Two radios in the aircraft's belly make up to 6 W each, and the body round them has little air. This part carries one radio and passes its heat to the outside airflow.

The radio is 60 x 34 x 12 and is bonded to the middle of the inner face with thermal adhesive. A plastic frame takes the part in a recess of 78.8 x 38.8 with corners of 3.4 radius, measured from the recess's centre. On the long axis, 35 to each side of it, are threaded M3 seats. The recess's floor is 4.5 below the belly's outer surface and has an opening of 61 x 34.6 in its middle, through which the radio reaches into the body. Nothing should stand out into the wind or the grass.

Air temperature is -10 to +40 °C, with rain and dust, at 15 to 25 m/s. The radio must come out for repair. 300 a year.

Heat decides the material. The outer face has 78 x 38 mm = 0.003 m². At about 55 W/m²K in cruise, 6 W warms it by some 37 K, so it reaches about 77 °C on the hottest day. That is an estimate to be tested, and on the ground, without wind, the radio may run only briefly. Metal at 77 °C burns a finger in less than half a second, and after landing the plate gets hotter still until the radio is switched off. Plate and radio, some 50 g, then hold about 45 J/K and lose only about 0.03 W/K to still air, so on the hottest day they take over half an hour to fall from 77 to 50 °C. So the middle of the outer face bears a hot-surface label: the yellow triangle W017 of ISO 7010, with sides of 25 mm, on polyester film with an adhesive good for 150 °C. It fits between the screw heads, and 0.1 mm of film on a tenth of the face hardly hinders the heat. The radio must be off and the plate cool before anyone touches it. With the aircraft on its belly nobody sees the label, so the handbook must say it too: lift the aircraft by the wings' front edges, switch the radio off, and keep off the plate for an hour, which by the same figures is enough even from 150 °C.

Aluminium 6061 spreads the heat from the radio's footprint to the whole plate. At 1.5 mm it is stiff enough for a radio of this size and lies 3 mm under the belly's surface, which also hides the screw heads.

The plate is 0.4 mm smaller than the recess all round, with 3 mm corners. Two 3.4 mm holes, 70 mm apart, take M3 screws beyond the radio's ends; with these undone, the plate and its radio come out together. It is a plain flat blank: cut by laser, tumbled, and anodised against the wet. The label goes on last.

The part in CadQuery (millimetres):

```python
"""Radio plate. It lies in the belly with a radio on its inner face, and gives that radio's heat to the airflow.

Its outer face gets a hot-surface label, which isn't drawn.
"""

import cadquery as cq

RADIO_PLATE = (78, 38)
RADIO_STUDS = 70
RADIO_PLATE_T = 1.5

result = (
    cq.Workplane("XY")
    .box(*RADIO_PLATE, RADIO_PLATE_T)
    .edges("|Z")
    .fillet(3)
    .faces(">Z")
    .workplane(origin=(0, 0, 0))
    .rarray(RADIO_STUDS, 1, 2, 1)
    .hole(2 * 1.7)
)
```
